- The hollow journal on which one side of a robot's wrist swings in its fork, ±150°.
- It also houses the outer bearing of a drive shaft that runs through it.
- Datum: the outer face of the wrist's gear lid, on the bend axis; plus is outward.
- Lid: bore 18, and four M4 threads, 8.5 deep, on a 28 circle at 45°.
- Wrist bearing 40 × 52 × 7 from 1.5 to 8.5. It floats in the fork, so it must be held on the journal. The journal goes in from outside the fork.
- Shaft bearing 8 × 16 × 5 from 5 to 10. Shaft and key need a passage 12.8 across.
- A pulley's rim turns at 10.5.
- Radial load: 70 N m of roll torque over 112 mm between the wrist's bearings, about 0.6 kN, and a share of the weight; take 0.7 kN.
- 1,500 a year.

Everything is round and shares one axis, so the pivot is turned from C45 bar, and its seats are ground.

An 18 mm spigot, 4.5 long, centres it in the lid. The 40 mm journal takes the wrist bearing, pressed on against a 44 mm collar. The collar is on the outer side, since journal and bearing go in together from there. The whole piece ends at 10, half a millimetre before the pulley's rim.

The passage is 13 mm, for a key that needs 12.8 across its corners. It opens to 16.04 from 5 outward, where the shaft's bearing is glued in.

The screws have to fit between that bore and the journal's surface. On the 28 circle an 8 mm counterbore leaves about 2 mm of metal on each side. It is 4.5 deep, so the 4 mm heads lie below the end face, clear of the pulley.

The part in build123d (millimetres):

```python
"""Pivot. +z points outward; the brief's datum, the lid's outer face, lies at z = 8.5."""

import math
from collections import namedtuple
from build123d import *

UP = (0, 0, 1)
RIGHT = (0, 1, 0)
REAR = (1, 0, 0)
CLEARANCE = {3: 3.4, 4: 4.5, 5: 5.5, 6: 6.6, 8: 9, 10: 11, 12: 13.5, 16: 18}
COUNTERBORE = {3: 6, 4: 8, 5: 10, 6: 11, 8: 15, 10: 18, 12: 20, 16: 33}
LEAD_IN = 0.5
PILOT_PLAY = 0.04
Holes = namedtuple("Holes", "spots out d depth thread thread_depth sink through reamed", defaults=(0, 0, None, True, False))
Turned = namedtuple("Turned", "start outside inside mouth", defaults=((), 0))  # (diameter, up to z) from start on; mouth: radius on which the bore flares there
Bearing = namedtuple("Bearing", "bore outside width")


def on(x, y, z, way):
    """The plane through a point that looks that way."""
    return Plane((x, y, z), x_dir=RIGHT if way[0] else REAR, z_dir=way)


def points(plane, spots):
    """Spots of a plane, with the way that it looks."""
    return [plane.from_local_coords(tuple(spot)) for spot in spots], plane.z_dir


def polar(radius, angle):
    return radius * math.cos(math.radians(angle)), radius * math.sin(math.radians(angle))


def ring(plane, pcd, count, first=0.0):
    return points(plane, [polar(pcd / 2, first + k * 360 / count) for k in range(count)])


def cleared(pattern, screw, depth, sunk=0.0):
    return Holes(*pattern, CLEARANCE[screw], depth, sink=(COUNTERBORE[screw], sunk) if sunk else None)


SMALL_BEARING = Bearing(8, 16, 5)
LID_T = 8.5
PIVOT_PCD = 28
PIVOT = Turned(4, [(18 - PILOT_PLAY, LID_T), (40, 17), (44, 18.5)], [(13, 13.5), (SMALL_BEARING.outside + PILOT_PLAY, 18.5)])
PIVOT_HOLES = cleared(ring(on(0, 0, 18.5, UP), PIVOT_PCD, 4, 45), 4, 10, 4.5)


def outline(corner_points, radius=0.0):
    with BuildSketch() as sketch:
        with BuildLine():
            Polyline(*corner_points, close=True)
        make_face()
        if radius:
            fillet(sketch.vertices(), radius)
    face = sketch.face()
    return face if face.normal_at().Z > 0 else -face


def revolved(profile, plane=Plane.XY, radius=0.0):
    """A profile of (radius, height) turned about the plane's Z, its corners rounded."""
    with BuildPart() as solid:
        with BuildSketch(Plane.XZ) as half:
            add(outline(profile))
            if radius:
                fillet([v for v in half.vertices() if v.X > 0], radius)
        revolve(axis=Axis.Z)
    return plane * solid.part


def stepped(start, steps, side, lead_in):
    """One side of a turned piece as (radius, z), with a lead-in on each edge that stands out. side: 1 outside, -1 inside."""
    line = []
    for k, (d, end) in enumerate(steps):
        begin = steps[k - 1][1] if k else start
        for z, other, way in ((begin, k - 1, 1), (end, k + 1, -1)):
            rise = side * (d - steps[other][0]) / 2 if 0 <= other < len(steps) else lead_in
            size = min(lead_in, rise) if rise > 0.1 and end - begin > 2 * lead_in else 0
            line += [(d / 2 - side * size, z), (d / 2, z + way * size)][::way] if size else [(d / 2, z)]
    return [p for p, before in zip(line, [None, *line]) if not before or math.dist(p, before) > 1e-6]


def turn(piece, lead_in=LEAD_IN):
    outer, inner = stepped(piece.start, piece.outside, 1, lead_in), stepped(piece.start, piece.inside, -1, lead_in)
    end = piece.outside[-1][1]
    floor = piece.inside[-1][1] if piece.inside else piece.start
    if piece.mouth:
        inner[:2] = [(piece.inside[0][0] / 2, piece.start)]
    with BuildSketch(Plane.XZ) as half:
        add(outline(outer + ([(0, end), (0, floor)] if floor < end else []) + inner[::-1]))
        if piece.mouth:
            fillet(half.vertices().sort_by_distance(inner[0])[0], piece.mouth)
    revolve(half.sketch, axis=Axis.Z)


def drill(*sets):
    tools = []
    for holes in sets:
        steps = [step for step in (holes.sink, holes.thread and (holes.thread, holes.thread_depth)) if step]
        steps += [(holes.d, holes.depth)] * (holes.depth > holes.thread_depth)
        profile, top = [(0, 0)], 0
        for k, (d, depth) in enumerate(steps):
            depth += holes.through and k == len(steps) - 1
            profile, top = profile + [(d / 2, top), (d / 2, -depth)], -depth
        point = 0 if holes.through else holes.d / 2 / math.tan(math.radians(70))
        tool = revolved(profile + [(0, top - point)])
        tools += [Plane(spot, z_dir=holes.out) * tool for spot in holes.spots]
    add(tools, mode=Mode.SUBTRACT)


with BuildPart() as pivot:
    turn(PIVOT)
    drill(PIVOT_HOLES)

result = pivot.part
```
